We need the pressure bowl that hangs under an oil filter and catches the dirt scraped off its screen.

Take the open rim as z = 0, with depth measured downwards. The rim enters a flange socket 100.6 across and 7 deep, and must continue the flange's 95 bore. Fixed parts inside reach a radius of 46 down to 187 deep, and screw heads reach a radius of 43 down to 194. The screen's underside is at 165; at least 0.2 litres of dirt must settle below it. At the centre of the closed end sits a drain fitting with a 27.4 spigot and a 34 shoulder, which needs a flat seat. Total depth may not exceed 240.

Working pressure is 16 bar, proof 24, with oil or resin up to 80 °C. Yearly need: 1,500.

Cold-forming steel DC01 is enough for oil and resin. At 1,500 a year the bowl is spun from a round blank over a former, which asks for one wall thickness and a generous end radius.

The outside is 100, so it drops into the socket with 0.3 all round. A 2.5 wall gives the 95 bore and a hoop stress of 2.4 × 97.5 / 5 = 47 MPa at proof.

The end turns in with a 30 outside radius. That leaves a flat 40 across, most of it covered by the drain fitting's 34 shoulder. The bending there is left to the proof test. A 28 hole takes the spigot.

Depth is 216. The floor then lies 48.5 below the screen, with room for about 0.27 litres round the fixed parts, and 19.5 below the screw heads.

The part in FreeCAD (millimetres):

```python
"""Bowl, standing on its closed end: the end's outside lies on z = 0, the open rim on z = 216.

The _Z constants are measured from the filter's port axis instead; there the rim is at -49.
"""

import FreeCAD as App
import Part
from FreeCAD import Vector

FLANGE_Z = -29
FLANGE_T = 12
FLANGE_GAP = 1
FACE_Z = FLANGE_Z - FLANGE_T - FLANGE_GAP
BOWL_D, BOWL_END_Z, BOWL_END_R, BOWL_FLANGE_T = 100, -265, 30, 14
BOWL_T = 2.5
SOCKET_DEPTH = 7
BOWL_LENGTH = FACE_Z - BOWL_FLANGE_T + SOCKET_DEPTH - BOWL_END_Z
DRAIN_HOLE = 28

body = Part.makeCylinder(BOWL_D / 2, BOWL_LENGTH)
end_edges = [e for e in body.Edges if e.BoundBox.ZMax < 0.01]
body = body.makeFillet(BOWL_END_R, end_edges)

rim = max(body.Faces, key=lambda f: f.CenterOfMass.z)
bowl = body.makeThickness([rim], -BOWL_T, 1e-4)

drain = Part.makeCylinder(DRAIN_HOLE / 2, BOWL_LENGTH, Vector(0, 0, -BOWL_T))
result = bowl.cut(drain)
Part.show(result)
```
